An electrical cabinet of 160 kg hangs beside a machine frame on two horizontal bars, one low and one high. Design one bar that serves in both places; we need 24 a year.

Each bar is welded between seats on the frame and a steel strip, 940 mm long, that the cabinet bolts to. The faces of seats and strip are 50 mm apart. Take the strip's front end as zero, forward positive. The low bar has seats from -45 to +35 and from -745 to -665. The high bar has a single seat, from +75 to +155, and must support the strip to its rear end at -940.

The cabinet's centre of mass is 188 mm out from the bar, and the bars are 1,262 mm apart in height. Assume that the high bar takes half the weight.

The high position decides, since the bar is a cantilever there. Half the cabinet, 785 N, acts at the strip's middle, 545 mm from the seat, and bends it with 428 N m. The cabinet's tilt adds 160 x 9.81 x 188 / 1,262 = 234 N sideways, or 128 N m.

The 50 mm gap between seat and strip fixes the width. Square tube 50 x 50 x 4, with its rounded corners, has a section modulus of 9,500 mm³, so the two moments give 45 and 13 MPa, 58 MPa together. S235 leaves ample room for jolts in transport, and square tube gives a flat side to both welds.

The high bar must reach from -940 to +155, which is 1,095 mm. A length of 1,120 covers that and the low position too. It is one saw setting, with square ends and no holes.

The model, in FreeCAD:

```python
"""Cabinet tube, drawn along y about its own middle, which lies 425 behind the strip's front end in the low place and 385 behind it in the high one."""

import FreeCAD as App
import Part
from FreeCAD import Vector

CAB_TUBE = 50
CAB_TUBE_WALL = 4
CAB_TUBE_L = 1120


def about(middle, size):
    return middle - size / 2, middle + size / 2


def rounded_bar(span, w, h, radius):
    """Solid bar along y, centred on the axis, with its long edges rounded."""
    box = Part.makeBox(w, span[1] - span[0], h, Vector(-w / 2, span[0], -h / 2))
    long_edges = [e for e in box.Edges if e.BoundBox.YLength > 1]
    return box.makeFillet(radius, long_edges)


def tube(span, w, h, wall):
    """Rectangular hollow section, corner radius twice the wall."""
    outer = rounded_bar(span, w, h, 2 * wall)
    inner = rounded_bar(span, w - 2 * wall, h - 2 * wall, wall)
    return outer.cut(inner)


result = tube(about(0, CAB_TUBE_L), CAB_TUBE, CAB_TUBE, CAB_TUBE_WALL)
Part.show(result)
```
